A vacuum bar grips boards through a foam pad. Design the plate between bar and foam, which must keep the vacuum up when a narrow board leaves part of the pad uncovered. Measure from its middle, x along the bar.

The bar above is 1,100 x 130 mm over its ends and open below, with rims 12 mm wide along its sides and a 6 mm cap at each end. M4 threads in the rims lie at x = ±72, ±216, ±360 and ±504, y = ±58.5. A rubber gasket, 1.5 mm thick and 12 mm wide all round, seals the plate to the bar. The foam below is glued on. It has 60 cells, each 25 x 40 mm, in two rows 50 mm apart, at 35 mm along the bar, and it is notched 10 mm wide at the screws. Nothing may stand out into the foam.

With 28 cells open to the air, the ejector can keep -40 kPa if they leak no more than 80 l/min together. Full vacuum is -60 kPa. The air carries wood dust. 80 plates a year.

The leak sets the hole: 80 l/min over 28 cells allows 2.8 l/min each. A 0.6 mm orifice has 0.283 mm²; at -40 kPa, with about 195 m/s counted as free air and a flow factor of 0.75, it passes 2.5 l/min. So each cell gets one such hole, and 28 open cells leak 70 l/min.

The plate is 4 mm thick, in 5052-H32. Across the 106 mm between the rims, -60 kPa bends it by a quarter of a millimetre, with about 32 MPa before the local rise at the holes.

A 0.6 mm drill should not have to go through 4 mm. Each orifice therefore starts as a 2.5 mm mouth, 3 mm deep, on the foam's side, and only the last 1 mm is fine. Dust can still block it, so the plate has to come off for cleaning.

The outline is laser-cut. A router then drills the 60 orifices and countersinks the 16 screw holes, which keeps the M4 heads out of the foam.

CAD program (CadQuery, mm):

```python
"""Suction plate."""

import cadquery as cq

CLEAR = {4: 4.5, 5: 5.5, 6: 6.6, 8: 9, 10: 11, 16: 17.5}  # ISO 273
COUNTERSINK = 2.24  # diameters, ISO 10642
BAR_L = 1100
BAR_W = 130
SUCTION_T = 4
SUCTION_SCREWS = [((k - 3.5) * 144, y) for k in range(8) for y in (-58.5, 58.5)]
CELL_GRID = (35, 50, 30, 2)
ORIFICE_D, ORIFICE_MOUTH, ORIFICE_SINK = 0.6, 2.5, 3


def make_suction_plate():
    """Lies upside down: z = 0 is the bar's side, and the foam's side is on top. An open cell draws 2.5 l/min through its orifice. A panel 600 wide leaves 28 open, which keeps -40 kPa."""
    return (
        cq.Workplane("XY")
        .box(BAR_L, BAR_W, SUCTION_T, centered=(True, True, False))
        .edges("|Z")
        .fillet(1)
        .faces(">Z")
        .workplane(origin=(0, 0, 0))
        .rarray(*CELL_GRID)
        .cboreHole(ORIFICE_D, ORIFICE_MOUTH, ORIFICE_SINK)
        .faces(">Z")
        .workplane(origin=(0, 0, 0))
        .pushPoints(SUCTION_SCREWS)
        .cskHole(CLEAR[4], COUNTERSINK * 4, 90)
    )


result = make_suction_plate()
```
